An aluminium heating block in a lab instrument runs at 99 °C on a 60 W heater. It has to stand 15 mm above an aluminium shelf at about 25 °C without warming it. Two spacers hold each block and a machine has two blocks, so we need 800 a year.

An M4 screw comes up through the shelf and each spacer into the block, and clamps with about 2 kN. The height sets the level of the tube wells, so it mustn't creep away. Bleach and buffer may drip on it.

In aluminium this spacer would pass about 80 W, more than the heater gives. Phenolic laminate conducts roughly 0.3 W/m K, so 0.3 × 97 mm² / 15 mm × 74 K comes to about 0.14 W each, less than the screw inside it passes. It also stands 99 °C under load, where most cheap thermoplastics creep.

It is a plain sleeve turned from rod, 12 mm across and 15 long, with a 4.5 mm hole for the screw. Less the chamfer, each end bears on 79 mm², so 2 kN presses it with 25 MPa, modest for this laminate. A moulded part would need a tool for a shape that a lathe makes in one short cycle. Both ends get a 0.5 mm chamfer, so the layers don't chip at the edge.

CAD program (CadQuery, mm):

```python
"""Heat spacer."""

import cadquery as cq

DECK_Z = 97
DECK_T = 8
DECK_TOP = DECK_Z + DECK_T
HEAT_BLOCK_Z = 120
HEAT_SPACER_D = 12
CLEARANCE = {3: 3.4, 4: 4.5, 5: 5.5, 6: 6.6}
LEAD_IN = 0.5

spacer = (
    cq.Workplane("XY")
    .circle(HEAT_SPACER_D / 2)
    .extrude(HEAT_BLOCK_Z - DECK_TOP)
    .edges("%CIRCLE")
    .chamfer(LEAD_IN)
    .faces(">Z")
    .workplane(origin=(0, 0, 0))
    .hole(CLEARANCE[4])
)

result = spacer
```
